Belt dust must not reach the shielded rear bearings of a 6,000 rpm spindle. This cap closes the housing there. Lengths run outward from the housing's rear face.

1. The housing bore is 55.02 mm; four M5 tapped holes lie on a 67 mm circle.
2. Bearing outer rings end 5.5 mm inside the face and must stay free to slide at least 0.5 mm outward.
3. A 45 mm lock nut turns from 5.5 mm inside to 6.5 mm outside.
4. A 36 mm collar turns from 7 to 14 mm outside, where the pulley begins.
5. The cap carries no bearing load and must touch nothing that turns.
6. 1,500 are needed a year.

The collar is the last turning surface before the pulley, so the cap closes round it with a 36.6 mm bore, 0.3 mm clear all round. That lip is 4.5 mm long and has a 1.6 mm wide groove for grease, which catches dust without rubbing.

Inside, a 48 mm room clears the lock nut by 1.5 mm, and the lip starts 1 mm beyond it. A 54.96 mm spigot centres the cap. It is 3 mm long, so the bearing rings keep 2.5 mm to slide.

The body is 80 mm across and 12 mm thick, which leaves 2 mm to the pulley and sinks the M5 heads. It is turned from C45 bar, with spigot and bores cut in one chucking so that the narrow gap runs true.

The part in FreeCAD (millimetres):

```python
"""Rear cap."""

import math

import FreeCAD as App
import Part
from FreeCAD import Vector

EDGE = 0.5
BODY_L = 155
BOSS_L = 9
REAR_OD = 55
PLAY = 0.04  # spacers and spigots clear their seat's nominal size by this
CAP_L = 17
REAR_CAP_D, REAR_CAP_L = 80, 12
REAR_SPIGOT_L = 3  # it ends short of the rear outer rings, which slide as the shaft warms
GAP = 0.3
END_GAP = 0.5
NUT_ROOM, GREASE_W, GREASE_D = 48, 1.6, 40  # in the rear cap
SCREWS = 4
REAR_CIRCLE = 67
SCREW_HOLE = 5.5
SCREW_SINK = 9.5
SCREW_SINK_H = 5.5
LENGTH = 262
NOSE_OUT = 17
TAIL_L = 50
COLLAR_D, COLLAR_L = 36, 7  # the pulley is clamped against this collar
BOSS_AT = NOSE_OUT + CAP_L
MIDDLE_AT = BOSS_AT + BOSS_L + BODY_L / 2
BACK_AT = MIDDLE_AT + BODY_L / 2
TAIL_AT = LENGTH - TAIL_L
COLLAR_AT = TAIL_AT - COLLAR_L


def turned(outline):
    """Revolves (diameter, z) corners about Z."""
    points = [Vector(d / 2, 0, z) for d, z in outline]
    profile = Part.Face(Part.makePolygon(points + points[:1]))
    return profile.revolve(Vector(0, 0, 0), Vector(0, 0, 1), 360)


def ring(bore, outside, start, length):
    return turned([(bore, start), (outside, start), (outside, start + length), (bore, start + length)])


def screw_places(circle, z):
    angles = [math.radians(45 + i * 360 / SCREWS) for i in range(SCREWS)]
    return [Vector(circle / 2 * math.cos(a), circle / 2 * math.sin(a), z) for a in angles]


ROOM_END, COLLAR_HOLE = COLLAR_AT + END_GAP - BACK_AT, COLLAR_D + 2 * GAP
GREASE_AT = (ROOM_END + REAR_CAP_L - GREASE_W) / 2
REAR_OUTSIDE = [(REAR_OD - PLAY - 2 * EDGE, -REAR_SPIGOT_L), (REAR_OD - PLAY, EDGE - REAR_SPIGOT_L), (REAR_OD - PLAY, 0), (REAR_CAP_D - 2 * EDGE, 0),
                (REAR_CAP_D, EDGE), (REAR_CAP_D, REAR_CAP_L - EDGE), (REAR_CAP_D - 2 * EDGE, REAR_CAP_L)]
REAR_INSIDE = [(COLLAR_HOLE, REAR_CAP_L), (COLLAR_HOLE, ROOM_END), (NUT_ROOM, ROOM_END), (NUT_ROOM, -REAR_SPIGOT_L)]

cap = turned(REAR_OUTSIDE + REAR_INSIDE)
cap = cap.cut(ring(COLLAR_D, GREASE_D, GREASE_AT, GREASE_W))
down = Vector(0, 0, -1)
for place in screw_places(REAR_CIRCLE, REAR_CAP_L):
    cap = cap.cut(Part.makeCylinder(SCREW_HOLE / 2, REAR_CAP_L + REAR_SPIGOT_L, place, down))
    cap = cap.cut(Part.makeCylinder(SCREW_SINK / 2, SCREW_SINK_H, place, down))

result = cap
Part.show(result)
```
